A gearbox turns the main brush of a floor robot, and this lid closes its outer side. Origin on the brush axis, X forward, Z up; depth 0 at the case's rim, outward positive; mm.
- Case: 1.5 wall round radii of 10.2 at (0, 0), 11 at the motor (10.5, 35) and 10 at the cluster (1.7, 26.9). Lid screws, 2.2: (−11, 29.8), (15.8, 4).
- Output gear: shoulder −2.7, then a 5 mm journal to +1.5; 13 N sideways at stall, 1,270 rpm.
- Fixed 2 mm pins end at +2.1, at the cluster and at the idler (0, 16.2).
- Idler's face: −3.4; it must not climb its pin.
- Cluster: wheel of radius 9.45, −2.9 to −0.3, gate stub at radius 3.
- Motor shaft, 2.3: ends at +1.2.
- Free room outside: 9 mm.
- Grease inside, hair and dust outside.
- 50,000 a year.

Since the brush's journal runs straight in the lid, the lid is acetal. A collar 8.6 mm across reaches 2.3 mm inward and gives the 5 mm journal 3 mm of bearing length beyond a 0.8 mm funnel. Its 13 N at stall makes 13 / (5 × 3) = 0.9 MPa. With a bore right through the plate, the journal's 0.2 mm of play would let grease out and dust and fine hair in. So the bore ends blind at +2.1, under an outside boss 8.6 mm across that leaves a roof of 1.1 mm. The journal stops 0.6 mm short of that end and can't rub on it, as the gear's shoulder meets the collar after 0.4 mm.

The plate is 1.6 mm thick, less than the pins, the motor's shaft and the brush's journal need, so it has low bosses outside instead of being thick all over. They rise 1.6 mm. Two tapered tongues, 3 mm deep, find the case's wall before the funnels of the 2.1 mm pin holes meet the pins.

The idler is the awkward neighbour. The cluster's wheel passes 0.35 mm from its pin, so a full spacer tube has no room. A part ring on the far side of the pin reaches in by 3.2 mm and stops 0.2 mm from the idler. A groove 0.4 mm deep clears the cluster's gate stub.

The model, in CadQuery:

```python
"""Roller gear lid. Sketches are in (X, Z), levels run outward; the brush axis lies at (-10, 19.5) and the case's rim at level 76.8."""

from math import acos, atan2, cos, degrees, dist, radians, sin, tan
import cadquery as cq

THIN = 1.6  # cases and ribs
DRAFT = 0.6  # degrees
GATE_RELIEF = 0.4  # depth of a flat or groove that gives a gate's stub room
LARGE, SMALL, TINY = 2.9, 2.2, 2  # thread-forming screws
CLEAR = {LARGE: 3.2, SMALL: 2.5, TINY: 2.1}
MODULES = (0.5, 0.5, 0.6, 0.7)
PINION_TEETH, WHEEL_TEETH = 12, (34, 36, 32, 32)
CENTRES = [m * (PINION_TEETH + n) / 2 for m, n in zip(MODULES, WHEEL_TEETH)]
CLUSTER_GATES = (3, 3, 3.2)  # radii on the wheels' faces, outside the lids' bosses
ROLLER_SHAFT = 2.3
PIN_D = 2
PIN_PLAY = 0.1
PIN_L = (10, 12, 16)
ROLLER = (-10, 19.5)
ROLLER_MOTOR = (0.5, 54.5)  # X, Z
IDLER_TEETH, ROLLER_TEETH = 24, 30  # 7.5 to 1 with the second cluster
GEARBOX_Y = (66, 76.8)
DECK_PIN_Y = 66.9
GEARBOX_LID_SCREWS = [(-21, 49.3), (5.8, 23.5)]


def polar(r, angle, about=(0, 0)):
    return about[0] + r * cos(radians(angle)), about[1] + r * sin(radians(angle))


def heading(a, b):
    return degrees(atan2(b[1] - a[1], b[0] - a[0]))


def meet(a, ra, b, rb):
    """The point at ra from a and rb from b, on the left of the line from a to b."""
    d = dist(a, b)
    return polar(ra, heading(a, b) + degrees(acos((ra ** 2 + d ** 2 - rb ** 2) / (2 * ra * d))), a)


def level(z):
    return cq.Workplane("XY", origin=(0, 0, z))


def discs(d, z0, z1, *centres):
    return level(z0).pushPoints(centres).circle(d / 2).extrude(z1 - z0)


def hull(z, *circles):
    """A belt laid round circles (centre, radius), given counter-clockwise."""
    ways = [heading(a, b) - degrees(acos((ra - rb) / dist(a, b))) for (a, ra), (b, rb) in zip(circles, circles[1:] + circles[:1])]
    outline = level(z).moveTo(*polar(circles[0][1], ways[-1], circles[0][0]))
    for k, ((centre, r), start, end) in enumerate(zip(circles, ways[-1:] + ways, ways)):
        if k:
            outline = outline.lineTo(*polar(r, start, centre))
        outline = outline.threePointArc(polar(r, start + (end - start) % 360 / 2, centre), polar(r, end, centre))
    return outline.close()


def sector(centre, z, r0, r1, a0, a1):
    middle = (a0 + a1) / 2
    return (
        cq.Workplane("XY", origin=(*centre, z))
        .moveTo(*polar(r0, a0))
        .lineTo(*polar(r1, a0))
        .threePointArc(polar(r1, middle), polar(r1, a1))
        .lineTo(*polar(r0, a1))
        .threePointArc(polar(r0, middle), polar(r0, a0))
        .close()
    )


def funnel(d, point, mouth, depth=0.5):
    """The lead-in of a hole, which runs upward from its mouth."""
    return level(mouth).moveTo(*point).circle(d / 2 + depth * tan(radians(40))).extrude(depth, taper=40)


IDLER = polar(MODULES[2] * (IDLER_TEETH + ROLLER_TEETH) / 2, 90, ROLLER)
DECK_CLUSTER = meet(IDLER, MODULES[2] * (IDLER_TEETH + PINION_TEETH) / 2, ROLLER_MOTOR, CENTRES[1])


def pin_guide(centre, mouth, tip):
    """The hole in a lid that finds a gear pin's tip."""
    hole = discs(PIN_D + PIN_PLAY, mouth, tip + 0.1, centre)
    return hole.union(funnel(PIN_D + PIN_PLAY, centre, mouth, min(0.6, (tip - mouth) / 2)))


def gate_track(stage, centre, roof):
    """A groove in a lid, in which the stub of a cluster's gate runs free."""
    r = CLUSTER_GATES[stage]
    return level(roof).pushPoints([centre]).circle(r + 0.9).circle(r - 0.9).extrude(GATE_RELIEF)


def spigot(centre, r, angles, face, depth):
    """A lid's tapered tongue, which finds the inside of the case's wall before the pins reach their holes."""
    return sector(centre, face, r - 1.7, r - 0.05, *angles).extrude(-depth, taper=4)


ROLLER_ROOMS = (10.2, 11, 10)  # inside the case, round the roller's gear, the motor's screws and the cluster


def gearbox_outline(z, extra):
    return hull(z, *[(centre, r + extra) for centre, r in zip((ROLLER, ROLLER_MOTOR, DECK_CLUSTER), ROLLER_ROOMS)])


y, tip = GEARBOX_Y[1], DECK_PIN_Y + PIN_L[1]
away = heading(DECK_CLUSTER, IDLER)
lid = (
    gearbox_outline(y, 1.4).extrude(THIN)
    .union(discs(5.4, y, y + THIN, *GEARBOX_LID_SCREWS))
    .union(spigot(ROLLER, ROLLER_ROOMS[0], (190, 335), y, 3))
    .union(spigot(ROLLER_MOTOR, ROLLER_ROOMS[1], (-10, 120), y, 3))
    .union(discs(5, y + THIN, tip + 1.1, IDLER, DECK_CLUSTER))
    .union(discs(5.6, y + THIN, tip + 1.1, ROLLER_MOTOR))
    .union(discs(8.6, y + THIN, tip + 1.1, ROLLER))
    .union(sector(IDLER, y, 1.6, 3, away - 80, away + 80).extrude(-3.2, taper=DRAFT))  # keeps the idler in its track
    .union(discs(8.6, y - 2.3, y, ROLLER))
    .cut(gate_track(1, DECK_CLUSTER, y))
)
for centre in (IDLER, DECK_CLUSTER):
    lid = lid.cut(pin_guide(centre, y, tip))
lid = (
    lid.cut(discs(ROLLER_SHAFT + 0.9, y, tip, ROLLER_MOTOR))
    .cut(discs(5.2, y - 2.3, tip, ROLLER))  # blind, to keep grease in and hair out
    .cut(discs(CLEAR[SMALL], y, y + THIN, *GEARBOX_LID_SCREWS))
    .cut(funnel(5.2, ROLLER, y - 2.3, 0.8))
)

result = lid
```
